Main body of a turning plate that stores 18 tool holders, 20° apart. Radii are from the axis, heights from the face of the cover ring below it.
- Drive: flange 120 mm across, seated at height 2; spigot 50 mm by 15 mm; eight M8 screws on 80 mm.
- Holders: 63 mm flange, centred on radius 306.
- Under each station, two jaws 9.3 mm thick fill 221 to 331 mm along the station line and 36 mm either side, and swing 4.5° outward. M5 stop and pivot screws: 237 and 265 mm along it, 26 mm off. Dust must fall out behind the holder.
- Cover ring: M6 screws midway between stations, on radii 210, 251 and 304.5.
- Number flags on top: M4 screws on radius 167, reaching 7.2 mm in.
- Load: 50 N a station; rim sag under 0.5 mm.
- Mass under 9 kg; 50 a year; dry wood dust.

The sag limit rules out a thin plate. A solid 15 mm aluminium plate sags about 0.12 mm under 900 N, and the finished disc in steel would weigh 22 kg. So the disc is 5083 plate, turned and then milled from both sides: 16 mm thick, 17 mm inside 430 mm diameter, and 15 mm over the drive, the spigot's length.

Seats 9.5 mm deep give the jaws 0.2 mm of play and leave teeth 6.5 mm thick for the M5 threads. Lands between the seats, 14 mm wide towards the rim, meet the cover ring and take its outer screws at the full 16 mm. Pockets 64 mm wide clear the flange by 0.5 mm a side, and a 15 mm slot behind each lets dust drop.

Eighteen cells, 12 mm deep, remove 1.2 kg and bring the disc to about 7.6 kg. The flag threads are blind, 9 mm deep. Bore and drive seat are cut in one setting, so that they run true together.

CAD program (build123d, mm):

```python
"""Disc."""

from math import hypot, radians, tan
from build123d import *

STATIONS = 18
INDEX = 360 / STATIONS
TOOTH = INDEX / 2
PITCH_R = 306
POCKET_R = 32  # clears the 63 flange of HSK-F63
POCKET_FLARE = 5
SLOT_W, SLOT_END, SLOT_CORNER = 15, 240, 2
DISC_R, DISC_T = 325, 16
CROWN_R, CROWN_H = 215, 1
CROWN_Z = DISC_T + CROWN_H
RECESS_R, RECESS_FLOOR_R, RECESS_DEPTH = 155, 152, 2
BEVEL_H, BEVEL_ANGLE = 5, 30
CORNER_R = 3
EDGE, BREAK = 0.5, 0.3  # chamfers of holes and slots, and of the cut edges round the rim
BORE_D = 50  # H7, on the spigot of the drive flange
BOLTS, BOLT_R, BOLT_D, BOLT_START = 8, 40, 9, 30  # ISO 273 clearance for M8
SEAT_DEPTH = 9.5
SEAT_BACK, SEAT_MOUTH_R, SEAT_W = 219, 270, 74  # each seat leaves its jaws room to swing
SEAT_CORNER = 6.5
LAND_W = 14  # lands between the seats carry the cover
CELL_FROM, CELL_TO, CELL_CORNER, CELL_DEPTH = 174, 215, 11, 12  # cells save mass; walls all round and the cover keep chips out
THREAD_LEAD = 0.2  # where the fork screws enter
TIP_SINK = 9  # clears the cone of the tip screw
FORK_SCREW, COVER_SCREW, FLAG_SCREW = 5, 6, 4
FORK_ROWS, FORK_SCREW_Y = (237, 265), 26
TIP_SCREW_R, COVER_SCREW_R, POINTER_R, FLAG_SCREW_R = 304.5, 251, 210, 167
FLAG_THREAD = 9  # depth of the blind thread
STOP_X, PIVOT_X = (row - PITCH_R for row in FORK_ROWS)
FORK_HOLES = [(x, y) for x in (STOP_X, PIVOT_X) for y in (-FORK_SCREW_Y, FORK_SCREW_Y)]


def polar(radius, angle):
    return Vector(radius, 0).rotate(Axis.Z, angle)


def star(pocket_r, corner):
    """The rim with its flared pockets."""
    side = Vector(PITCH_R, 0) + polar(pocket_r, 90 + POCKET_FLARE)
    mouth = side + polar(pocket_r, POCKET_FLARE)
    with BuildSketch() as pocket:
        with BuildLine():
            ThreePointArc(side, (PITCH_R - pocket_r, 0), (side.X, -side.Y))
            Polyline(side, mouth, (mouth.X, -mouth.Y), (side.X, -side.Y))
        make_face()
    with BuildSketch() as rim:
        Circle(DISC_R)
        with PolarLocations(0, STATIONS):
            add(pocket.sketch, mode=Mode.SUBTRACT)
        fillet(rim.vertices().filter_by(lambda v: hypot(v.X, v.Y) > DISC_R - 1), corner)
    return rim.sketch


def slots(width=SLOT_W):
    """The radial slots behind the pockets."""
    start = SLOT_END + SLOT_W / 2
    with BuildSketch() as sketch:
        with PolarLocations((start + PITCH_R) / 2, STATIONS):
            SlotCenterToCenter(PITCH_R - start, width)
    return sketch.sketch


def slotted_star(pocket_r, corner):
    with BuildSketch() as rim:
        add(star(pocket_r, corner))
        add(slots(), mode=Mode.SUBTRACT)
        fillet(rim.vertices().filter_by(lambda v: abs(hypot(v.X, v.Y) - PITCH_R + pocket_r) < SLOT_CORNER), SLOT_CORNER)
    return rim.sketch


def lands():
    """What stays of the disc's underside round the fork seats."""
    with BuildSketch() as sketch:
        Circle(SEAT_MOUTH_R)
        with PolarLocations((COVER_SCREW_R + TIP_SCREW_R) / 2, STATIONS, TOOTH):
            SlotCenterToCenter(TIP_SCREW_R - COVER_SCREW_R, LAND_W)
        fillet(sketch.vertices().filter_by(lambda v: hypot(v.X, v.Y) < SEAT_MOUTH_R + 1), SEAT_CORNER)
        with PolarLocations(SEAT_BACK, STATIONS):
            RectangleRounded(DISC_R - SEAT_BACK, SEAT_W, SEAT_CORNER, align=(Align.MIN, Align.CENTER), mode=Mode.SUBTRACT)
    return sketch.sketch


def cell():
    """The hollow behind the first seat."""
    side = [(x, x * tan(radians(TOOTH)) - LAND_W / 2) for x in (CELL_FROM, CELL_TO)]
    with BuildSketch() as sketch:
        Polygon(*[(x, -y) for x, y in side], *side[::-1], align=None)
        fillet(sketch.vertices(), CELL_CORNER)
    return sketch.sketch


def ring(radius, z, start=0):
    """One place at each station."""
    return [Rot(Z=start + i * INDEX) * Pos(radius, 0, z) for i in range(STATIONS)]


def fork_screws(z):
    return [place * Pos(hole) for place in ring(PITCH_R, z) for hole in FORK_HOLES]


with BuildPart() as disc:
    with BuildSketch(Plane.XY.offset(SEAT_DEPTH)):
        add(star(POCKET_R, CORNER_R))
    extrude(amount=DISC_T - SEAT_DEPTH - BEVEL_H)
    extrude(disc.faces().sort_by(Axis.Z)[-1], BEVEL_H, taper=BEVEL_ANGLE)
    extrude(slotted_star(POCKET_R, CORNER_R), DISC_T, mode=Mode.INTERSECT)
    chamfer(disc.faces().sort_by(Axis.Z)[0].edges(), BREAK)
    extrude(lands(), SEAT_DEPTH)
    with BuildSketch(), PolarLocations(0, STATIONS):
        add(cell())
    extrude(amount=CELL_DEPTH, mode=Mode.SUBTRACT)
    with Locations((0, 0, DISC_T + CROWN_H / 2)):
        Cone(CROWN_R + CROWN_H, CROWN_R, CROWN_H)
    with Locations((0, 0, RECESS_DEPTH / 2)):
        Cone(RECESS_R, RECESS_FLOOR_R, RECESS_DEPTH, mode=Mode.SUBTRACT)
    # Broken top edges of the slots
    with BuildSketch(Plane.XY.offset(DISC_T).reverse()):
        add(slots(SLOT_W + 2 * EDGE))
    extrude(amount=2 * EDGE, taper=45, mode=Mode.SUBTRACT)
    # Drive flange
    Hole(BORE_D / 2)
    with PolarLocations(BOLT_R, BOLTS, BOLT_START):
        Hole(BOLT_D / 2)
    chamfer(disc.edges().filter_by(GeomType.CIRCLE).filter_by(lambda e: (e @ 0).length < 2 * BOLT_R), EDGE)
    # Threads of the cover's inner screws and the flags
    with Locations((0, 0, CROWN_Z)):
        with PolarLocations(POINTER_R, STATIONS, TOOTH):
            CounterSinkHole(COVER_SCREW / 2, COVER_SCREW / 2 + EDGE, counter_sink_angle=90)
        with PolarLocations(FLAG_SCREW_R, STATIONS):
            CounterSinkHole(FLAG_SCREW / 2, FLAG_SCREW / 2 + EDGE, FLAG_THREAD, 90)
    # Threads of the cover and the forks
    with Locations((0, 0, DISC_T)):
        for radius in (COVER_SCREW_R, TIP_SCREW_R):
            with PolarLocations(radius, STATIONS, TOOTH):
                CounterSinkHole(COVER_SCREW / 2, COVER_SCREW / 2 + EDGE, counter_sink_angle=90)
        with PolarLocations(PITCH_R, STATIONS), Locations(*FORK_HOLES):
            CounterSinkHole(FORK_SCREW / 2, FORK_SCREW / 2 + EDGE, counter_sink_angle=90)
    with Locations(Rot(X=180)), PolarLocations(TIP_SCREW_R, STATIONS, TOOTH):
        CounterSinkHole(COVER_SCREW / 2, TIP_SINK / 2, counter_sink_angle=90)
    with Locations(*fork_screws(SEAT_DEPTH + THREAD_LEAD / 2)):
        Cone(FORK_SCREW / 2 + THREAD_LEAD, FORK_SCREW / 2, THREAD_LEAD, mode=Mode.SUBTRACT)

result = disc.part
```
